- Role: the pivot on which the drive drum of a laboratory evaporator tilts. A slit clamp ring grips it at any angle.
- Datum: the ring's rear face on the pivot axis, forward positive.
- Clamp ring: cast aluminium, bore 50 mm before it is tightened, from 0 to 24 mm, 61 mm outside.
- Drum: a flat back at 30 mm, with four M4 threads at (±17, ±8) about the axis and a 12 mm cable opening in the middle.
- Behind the ring: a retaining plate 2.5 mm thick. Four M4 × 40 screws pass through it and through this part into the drum.
- Cable: 4 mm thick, from drum to head along the axis, twisting as the drum tilts.
- Loads: 2.1 kN of clamping pull; drum and full glass, 70 N at most, 92 mm in front of the ring's middle.
- Motion: 90° in all, by hand, dry.
- Required: 2,000 per year.

This part must turn freely when the ring is slack and grip when it closes. Its diameter is 49.9 mm, so there is 0.05 mm all round, which the ring takes up with little bending.

Ring and journal are both aluminium and run dry, and bare surfaces would gall. The journal is therefore hard-anodised, 25 µm thick. 6061-T6 turns well and takes that coat, and every main surface is round, so it comes off a lathe.

A flange 54 mm across stands in front of the ring and spreads the drum's overhanging weight on its flat back. From the flange's shoulder to the rear end it is 24.8 mm, 0.8 mm more than the ring's length. The retaining plate can thus be screwed tight without pinching the ring.

Four 4.5 mm holes let the long M4 screws through, so one set holds plate, journal and drum, with about 7 mm of thread in the drum. The 16 mm bore leaves the cable room to twist. The rear edge is chamfered to enter the ring.

CAD program (CadQuery, mm):

```python
"""Journal. Z is the pivot axis, forward positive; the ring's rear face is at Z = 6."""

import cadquery as cq

AXIS_Y = -110
JOURNAL_D, JOURNAL_END, JOURNAL_SCREWS = 50, 5.6, [(x, s) for x in (-17, 17) for s in (-8, 8)]
RING_FRONT = 30
DRUM_BACK = 74

JOURNAL_PROFILE = [(8, JOURNAL_END), (JOURNAL_D / 2 - 0.55, JOURNAL_END), (JOURNAL_D / 2 - 0.05, JOURNAL_END + 0.5), (JOURNAL_D / 2 - 0.05, RING_FRONT + 0.4),
                   (27, RING_FRONT + 0.4), (27, -AXIS_Y - DRUM_BACK), (8, -AXIS_Y - DRUM_BACK)]

journal = (
    cq.Workplane("XZ")
    .polyline(JOURNAL_PROFILE)
    .close()
    .revolve(360, (0, 0), (0, 1))
    .faces(">Z")
    .workplane(origin=(0, 0, 0))
    .pushPoints(JOURNAL_SCREWS)
    .hole(4.5)
)

result = journal
```
